The underside of a toy's battery box, with room for four AAA cells (up to 10.5 × 44.5 mm). Datum: middle of the underside; y back, z up.

- Cells lie along y, 11 mm apart, axes at z 6.8, alternating. Each has a 4 mm compressed spring at its minus end.
- 0.4 mm contact plates stand at both ends, 8.6 mm high; their 1.4 mm tags go up toward the board.
- The board lies at z 15.2. Thumbs press its switches at y −24.4 and 4; a plug presses its tongue at x −31.7, y −19.6.
- Three 2.2 × 13 mm screws at (0, −18.6) and (±11, 9.5) pull tray, board and upper shell together. The shell's end walls are 58.2 mm apart; its side rims are at z 5.2, 55.6 mm across outside and 1.5 mm thick. Round the plug the shell stands out to x −36.8, 11 mm wide and open below at z 5.2; the tray closes it there.
- A door closes the cells from below, with one screw at y −25.5 and tabs at the back.
- A cell put in backwards must make no contact. IEC 62115 applies.
- Yearly need: 100,000.

A 44.3 mm cell, its spring and two plates add up to 49.1 mm; the longest cell squeezes the spring by 0.2 mm more. Four cells abreast take up to 43.5 mm. So the bay is 49.1 × 44.4 mm, and 12.2 mm high under a 1.2 mm roof. It is open downward, so a plain core with draft forms it in ABS.

A plus pip stands out at least 0.8 mm. Beside each plus plate I put a rib that stands 0.6 mm proud of it: a pip reaches the plate, and a flat end stops short. The rib's foot is ramped so cells slide past. Plus and minus signs are sunk in the roof. IEC 62115 also asks for the cells' shape and voltage, which these signs alone don't give. So a cell outline of 5 × 21 mm with "1.5 V" and the d.c. sign in it is sunk between each cell's two signs, 0.3 mm deep like these. It reads from below, where the cells go in, and its pip points to the plus end.

The screw heads sit under the bay's roof between the cells, and round pads carry the board at z 15.2. Ribs back the board near the switches, and two props stand under its tongue, so presses don't bend it.

Ribs under the roof cradle the cells, those at the ends grooved for the contact plates. Slots of 1.8 × 1.0 mm pass the tags. At the back, five windows take the door's tabs, and four lips locate the shell.

The part in build123d (millimetres):

```python
"""Cell tray. The box's underside with the bay for the cells."""

import math
from build123d import *

GAP = 0.1  # the usual small play between parts
LEAD_IN = 0.3
DRAFT, ROUND_DRAFT = 0.6, 1
SLOPE = math.tan(math.radians(DRAFT))
SCREW_PILOT = 1.75
SCREW_CLEAR = 2.4
SCREW_BOSS = 4.4
BOX_W, BOX_L, BOX_H = 55.6, 61.2, 27.6
BOX_TOP_R = 7
BOX_FOOT_R = 5
WALL, SEAM = 1.5, 5.2
ROOM_L = BOX_L - 2 * WALL
SQUARE_Y = 4
BUTTON_PITCH = 10.4
PORT_X = -31.7
PORT_Y = -19.6
PORT_W = 11
PORT_OUT = -36.8
CELL_D, CELL_L, CELL_PITCH, CELL_Z = 10.3, 44.3, 11, 6.8
CELL_X = [(k - 1.5) * CELL_PITCH for k in range(4)]
CONTACT_T = 0.4
CONTACT_EDGE = 2.1
TAG_W = 1.4
TAG_X = 19.3
END_W, BRIDGE_W = 6.2, CELL_PITCH + 2 * CONTACT_EDGE
END_X = CELL_X[3] - CONTACT_EDGE + END_W / 2
GUARD_W, GUARD_PROUD, GUARD_FOOT = 1.2, 0.6, 4  # an LR03's pip stands out 0.8 at least
SIGN_Y, SIGN_L, SIGN_W, SIGN_DEPTH = 19.5, 4, 1, 0.3
MARK_L, MARK_W, MARK_PIP, MARK_LINE = 21, 5, 0.8, 0.5  # the cell's outline, at just under half its size
TAG_SLOT = 1
SPRING_L = 4
BAY_W, BAY_L, BAY_H, BAY_Y, TRAY_WALL = 44.4, CELL_L + SPRING_L + 2 * CONTACT_T, 12.2, 2, 1.2
BAY_FRONT, BAY_BACK = BAY_Y - BAY_L / 2, BAY_Y + BAY_L / 2
DOOR_T, DOOR_PLAY, DOOR_SCREW_Y, DOOR_BOSS_D, DOOR_BOSS_H, HEAD_DEPTH = 1.3, 0.2, -25.5, 6.6, 3.2, 2
RIB_XS = (-CELL_PITCH, 0, CELL_PITCH)
DOOR_BAR_W, DOOR_BAR_OUT, DOOR_BAR_IN = BAY_W - 0.6, 1.6, 1
TABS, TAB_T, TAB_LEDGE = [(-21, 1.8), *[(x, 3) for x in RIB_XS], (21, 1.8)], 1.6, BAY_BACK + TRAY_WALL + GAP  # middle and width of each
NECK_L = 4.5
CASE_SCREWS = [(0, -18.6), (-CELL_PITCH, 9.5), (CELL_PITCH, 9.5)]
BOARD_Z = 15.2
SWITCH_W = 6
PROP_APART, PROP_END = 4.8, PORT_X - 2.3
UP = Align.CENTER, Align.CENTER, Align.MIN
DOWN = Align.CENTER, Align.CENTER, Align.MAX


def post(diameter, height, taper=DRAFT):
    """A round boss or core from z = 0 up, with draft."""
    with BuildPart() as part:
        with BuildSketch():
            Circle(diameter / 2)
        extrude(amount=height, taper=taper)
    return part.part


def box_section(inset):
    """The box's outline across, or that of its room when set in by the wall."""
    side, top = BOX_W / 2 - inset, BOX_H - inset
    lean = side - (top - SEAM) * SLOPE
    with BuildSketch(Plane.XZ) as section:
        Polygon((side, inset), (side, SEAM), (lean, top), (-lean, top), (-side, SEAM), (-side, inset), align=None)
        fillet(section.vertices().group_by(Axis.Y)[-1], BOX_TOP_R - inset)
        fillet(section.vertices().group_by(Axis.Y)[0], BOX_FOOT_R - inset)
    return section.sketch


def bay_room():
    """The cells' room, open downward."""
    with BuildPart() as room:
        with BuildSketch(Plane.XY.offset(BAY_H)):
            with Locations((0, BAY_Y)):
                Rectangle(BAY_W, BAY_L)
        extrude(amount=-BAY_H, taper=-DRAFT)
    return room.part


def door_ear(play):
    """The screw's boss, on a bar across the door's front."""
    with BuildSketch() as outline:
        with Locations((0, DOOR_SCREW_Y)):
            Circle(DOOR_BOSS_D / 2 + play)
            Rectangle(DOOR_BOSS_D + 2 * play, DOOR_BOSS_D / 2 + play, align=(Align.CENTER, Align.MIN))
        with Locations((0, BAY_FRONT - DOOR_BAR_OUT - play)):
            Rectangle(DOOR_BAR_W + 2 * play, DOOR_BAR_OUT + DOOR_BAR_IN + 2 * play, align=(Align.CENTER, Align.MIN))
        fillet(outline.vertices().filter_by_position(Axis.Y, BAY_FRONT - DOOR_BAR_OUT - 2 * DOOR_PLAY, BAY_FRONT), 0.8)
    return outline.sketch


CONTACTS = [(-1, -END_X, END_W), (-1, 0, BRIDGE_W), (-1, END_X, END_W), (1, -CELL_PITCH, BRIDGE_W), (1, CELL_PITCH, BRIDGE_W)]  # end of the bay, middle, width
PLUS_ENDS = [(-1 if k % 2 else 1, x) for k, x in enumerate(CELL_X)]
TAGS = [(-1, x) for x in (-TAG_X, *CELL_X[1:3], TAG_X)] + [(1, x) for x in CELL_X]
CONTACT_Y = {-1: BAY_FRONT + CONTACT_T / 2, 1: BAY_BACK - CONTACT_T / 2}


def plus_guard():
    """A rib that stands out along y from the middle of the bay's end wall. Its foot is ramped, so the cell slides past."""
    with BuildPart() as rib:
        with BuildSketch(Plane.XY.offset(BAY_H)):
            Rectangle(GUARD_W, TRAY_WALL / 2 + CONTACT_T + GUARD_PROUD, align=(Align.CENTER, Align.MIN))
        extrude(amount=GUARD_FOOT - BAY_H, taper=DRAFT)
        chamfer(rib.edges().group_by(Axis.Z)[0].sort_by(Axis.Y)[-1], CONTACT_T + GUARD_PROUD + GAP)
    return rib.part


def cell_mark():
    """A cell's outline with its pip on +x, and in it "1.5 V" and the d.c. sign, drawn in strokes so that no font is needed."""
    with BuildSketch() as outline:
        Rectangle(MARK_L, 1.8)  # its end is the pip
        with Locations((-MARK_PIP / 2, 0)):
            Rectangle(MARK_L - MARK_PIP, MARK_W)
            Rectangle(MARK_L - MARK_PIP - 2 * MARK_LINE, MARK_W - 2 * MARK_LINE, mode=Mode.SUBTRACT)
        Polygon((-5.6, -1.4), (-5.1, -1.4), (-5.1, 1.4), (-5.6, 1.4), (-6.3, 0.9), (-6.3, 0.3), (-5.6, 0.8), align=None)  # 1
        with Locations((-4.25, -1.15)):  # point
            Rectangle(MARK_LINE, MARK_LINE)
        Polygon((-3.4, -1.4), (-1.6, -1.4), (-1.6, 0.25), (-2.9, 0.25), (-2.9, 0.9), (-1.6, 0.9), (-1.6, 1.4), (-3.4, 1.4),
                (-3.4, -0.25), (-2.1, -0.25), (-2.1, -0.9), (-3.4, -0.9), align=None)  # 5
        Polygon((0.55, -1.4), (1.05, -1.4), (2, 1.4), (1.45, 1.4), (0.8, -0.5), (0.15, 1.4), (-0.4, 1.4), align=None)  # V
        with Locations((4.7, 0.5)):  # d.c.: a line above three dashes
            Rectangle(3, MARK_LINE)
        with Locations((4.7, -0.5)), GridLocations(1.2, 0, 3, 1):
            Rectangle(0.6, MARK_LINE)
    return outline.sketch


outside, inside, bay, ear = box_section(0), box_section(TRAY_WALL), bay_room(), door_ear(DOOR_PLAY)
mid_wall, guard, mark = box_section(TRAY_WALL / 2), plus_guard(), cell_mark()
roof, lip_x, long = BAY_H + TRAY_WALL, BOX_W / 2 - WALL - GAP, ROOM_L - 3 * GAP
with BuildPart() as part:
    extrude(outside, long / 2, both=True)
    Box(2 * BOX_W, BOX_L, SEAM, align=UP, mode=Mode.INTERSECT)
    with BuildSketch(Plane.XY.offset(SEAM)) as tongue:  # shuts the plug's socket from below
        with Locations((PORT_OUT, PORT_Y)):
            Rectangle(-PORT_OUT - BOX_W / 2 + TRAY_WALL, PORT_W, align=(Align.MIN, Align.CENTER))
        fillet(tongue.vertices().group_by(Axis.X)[0], 1.6)
    extrude(amount=-TRAY_WALL)
    with BuildPart(mode=Mode.SUBTRACT):
        extrude(inside, BOX_L, both=True)
        with BuildSketch(Plane.XY.offset(SEAM)):
            Rectangle(2 * (lip_x - 1), 2 * BOX_L)
        extrude(amount=-SEAM, taper=ROUND_DRAFT, mode=Mode.INTERSECT)
    with BuildSketch(Plane.XY.offset(SEAM)):  # lips locate the shell
        with Locations(*[(side * (lip_x - 0.5), y) for side in (-1, 1) for y in (-7, 20)]):
            Rectangle(1, 10)
    extrude(amount=1.5, taper=ROUND_DRAFT)
    with BuildSketch(Plane.XY.offset(TRAY_WALL / 2)):
        with Locations((0, BAY_Y)):
            RectangleRounded(BAY_W + 2 * TRAY_WALL + 2 * GAP, BAY_L + 2 * TRAY_WALL + 2 * GAP, 1)
    extrude(amount=roof - TRAY_WALL / 2, taper=DRAFT)
    with Locations((0, -long / 2, TRAY_WALL)):  # hood over the door's ear
        Box(DOOR_BOSS_D + 2 * (TRAY_WALL + DOOR_PLAY), long / 2 + BAY_FRONT - GAP, DOOR_BOSS_H - DOOR_PLAY, align=(Align.CENTER, Align.MIN, Align.MIN))
    with Locations((0, BAY_FRONT - GAP, TRAY_WALL)):  # and over its bar
        Box(BAY_W + 2 * TRAY_WALL, DOOR_BAR_OUT + TRAY_WALL, DOOR_BOSS_H - DOOR_PLAY, align=(Align.CENTER, Align.MAX, Align.MIN))
    with BuildPart():  # two props under the board's tongue, beside the socket
        with BuildSketch(Plane.XY.offset(BOARD_Z)):
            with Locations((PROP_END, PORT_Y)), GridLocations(0, PROP_APART, 1, 2):
                Rectangle(-PROP_END - (BAY_W + TRAY_WALL) / 2, 1, align=(Align.MIN, Align.CENTER))
        extrude(amount=-BOARD_Z, taper=-DRAFT)
        with BuildPart(mode=Mode.INTERSECT):
            extrude(mid_wall, BOX_L, both=True)
            with Locations((0, 0, SEAM - TRAY_WALL / 2)):
                Box(2 * BOX_W, BOX_L, BOX_H, align=UP)
    with Locations((0, DOOR_SCREW_Y, DOOR_BOSS_H)):
        add(post(SCREW_BOSS + 4 * GAP, roof - DOOR_BOSS_H, 1.5 * ROUND_DRAFT))
    add(bay, mode=Mode.SUBTRACT)
    extrude(ear, DOOR_BOSS_H, mode=Mode.SUBTRACT)
    with Locations((0, -long / 2, 0)):
        Box(DOOR_BOSS_D + 2 * DOOR_PLAY, DOOR_BOSS_D, DOOR_BOSS_H, align=UP, mode=Mode.SUBTRACT)
    with Locations((0, DOOR_SCREW_Y, 0)):
        Cylinder(SCREW_PILOT / 2, BAY_H, align=UP, mode=Mode.SUBTRACT)
        Cone(SCREW_CLEAR / 2 + GAP, SCREW_CLEAR / 2 - GAP / 2, HEAD_DEPTH + NECK_L - LEAD_IN, align=UP, mode=Mode.SUBTRACT)
    for x, wide in TABS:  # windows for the door's tabs
        with Locations((x, BAY_BACK, 0)):
            Box(wide + 2 * DOOR_PLAY, 2 * (TAB_LEDGE - BAY_BACK), DOOR_T + TAB_T + DOOR_PLAY, align=UP, mode=Mode.SUBTRACT)
    for y, thick, deep in ((-BAY_L / 4, 1, 3), (BAY_L / 3, 1, 3), (BAY_FRONT + 0.7, 1.6, 1.5), (BAY_BACK - 0.7, 1.6, 1.5)):
        with BuildSketch(Plane.XZ.offset(-y)):  # cradles; those at the ends are grooved for the contacts
            with Locations((0, BAY_H - deep / 2)):
                Rectangle(BAY_W + 1, deep)
            with Locations(*[(x, CELL_Z) for x in CELL_X]):
                Circle(CELL_D / 2 + 2 * GAP, mode=Mode.SUBTRACT)
        extrude(amount=thick / 2, both=True)
    for end, x in PLUS_ENDS:  # a guard beside each plus plate lets only a pip touch it, so a cell that lies the wrong way stays open
        with Locations(Pos(x - CONTACT_EDGE - GAP - GUARD_W / 2, BAY_Y + end * (BAY_L + TRAY_WALL) / 2, 0) * Rot(0, 0, 90 + end * 90)):
            add(guard)
        with BuildSketch(Plane.XY.offset(BAY_H)):  # the polarity signs of IEC 62115
            with Locations((x, BAY_Y + end * SIGN_Y)):
                Rectangle(SIGN_W, SIGN_L)
            with Locations((x, BAY_Y)), GridLocations(0, 2 * SIGN_Y, 1, 2):
                Rectangle(SIGN_L, SIGN_W)
        extrude(amount=SIGN_DEPTH, mode=Mode.SUBTRACT)
        with BuildSketch(Plane.YX.offset(-BAY_H)):  # the cell's shape and voltage, on a plane that faces down so that they read from below
            with Locations(Pos(BAY_Y, x, 0) * Rot(0, 0, 90 - end * 90)):
                add(mark)
        extrude(amount=-SIGN_DEPTH, mode=Mode.SUBTRACT)
    for end, x, wide in CONTACTS:
        with Locations((x, CONTACT_Y[end] - end * GAP / 2, BAY_H)):
            Box(wide + 2 * GAP, CONTACT_T + GAP, 2, align=DOWN, mode=Mode.SUBTRACT)
    with Locations(*[(x, BAY_Y + end * (BAY_L - TAG_SLOT) / 2, BAY_H - GAP) for end, x in TAGS]):
        Box(TAG_W + 2 * DOOR_PLAY, TAG_SLOT, TRAY_WALL + GAP, align=UP, mode=Mode.SUBTRACT)
    with Locations(*[(x, y, roof) for x, y in CASE_SCREWS]):
        Cylinder(SCREW_BOSS / 2 + GAP, BOARD_Z - roof, align=UP)
        Cylinder(SCREW_CLEAR / 2, BAY_H, mode=Mode.SUBTRACT)
    with Locations((0, BAY_FRONT - 0.5, roof), (0, SQUARE_Y, roof)):  # ribs back the board under the buttons
        Box(2 * BUTTON_PITCH + SWITCH_W, 1, BOARD_Z - roof, align=UP)

result = part.part
```
